When a microplate reader is shipped, its plate carrier has to be locked to the chamber floor, so that neither of its two axes can move. A post on the floor takes the shipping bolt.
- The floor is 3 mm thick, with a 4.5 mm hole on the post's axis, reached from below.
- The carrier's underside passes 32 mm above the floor and must clear the post in use.
- The bolt is M4 x 16. It goes down through the carrier's nose, which is 10 mm thick.
- The floor is flat for 6.4 mm in front of the axis, where a bend begins. A heated plate starts 9 mm behind the axis.
- Load: about 1.3 kg of moving parts under an assumed jolt of 5 g, so 1.3 x 9.81 x 5 = 64 N sideways at the top.
- Quantity: 1,200 a year.

A plain round post does this job, so it is sawn from 12 mm 6061 bar and tapped M4 at both ends.

Its length is 31.5 mm, which leaves 0.5 mm under the passing carrier. The bolt spends 10.5 mm on the carrier and that gap, and the remaining 5.5 mm engages in a thread 8 mm deep. The lower thread is 11 mm deep, for a screw from below.

The diameter is close to what the floor allows: a radius of 6 mm stays 0.4 mm short of the bend. A wide foot matters because the jolt acts at the top. Tipping about the foot's edge, 64 N pulls the lower screw with 64 x 31.5 / 6 = 336 N. On an M4 screw's 8.8 mm² that is 38 MPa, which is little for steel.

The part in CadQuery (millimetres):

```python
"""Lock post."""

import cadquery as cq

UP = (0, 0, 1)
DOWN = (0, 0, -1)
PITCH = {3: 0.5, 4: 0.7, 5: 0.8, 6: 1, 12: 1}
FLOOR = 44
GUIDES = {12: (8, 13, 27, 45.4, 20, 20, 25), 9: (6.5, 10, 20, 28.9, 10, 15, 20)}  # MGN12H, MGN9C: rail, height, width, length, hole pitches
STAGE_Z, STAGE_T = FLOOR + GUIDES[12][1], 6
CARRIER_Z = STAGE_Z + STAGE_T + GUIDES[12][1]
LOCK_POST_D = 12
LOCK_GAP = 0.5


def drill(body, point, way, d, depth):
    """Hole into a face that looks toward way."""
    face = cq.Plane(origin=point, xDir=(1, 0, 0), normal=way)
    return body.cut(cq.Workplane(face).circle(d / 2).extrude(-depth))


def tap(body, point, way, d, depth):
    """Blind thread, with the core hole running on below it."""
    body = drill(body, point, way, d, depth)
    return drill(body, point, way, d - PITCH[d], depth + 3 * PITCH[d])


def make_lock_post():
    """For carrying, the shipping bolt is put through the carrier's nose into this post, by way of the carrier door; it locks both axes."""
    height = CARRIER_Z - LOCK_GAP - FLOOR
    post = cq.Workplane("XY").circle(LOCK_POST_D / 2).extrude(height)
    post = tap(post, (0, 0, 0), DOWN, 4, 11)
    post = tap(post, (0, 0, height), UP, 4, 8)
    return post


result = make_lock_post()
```
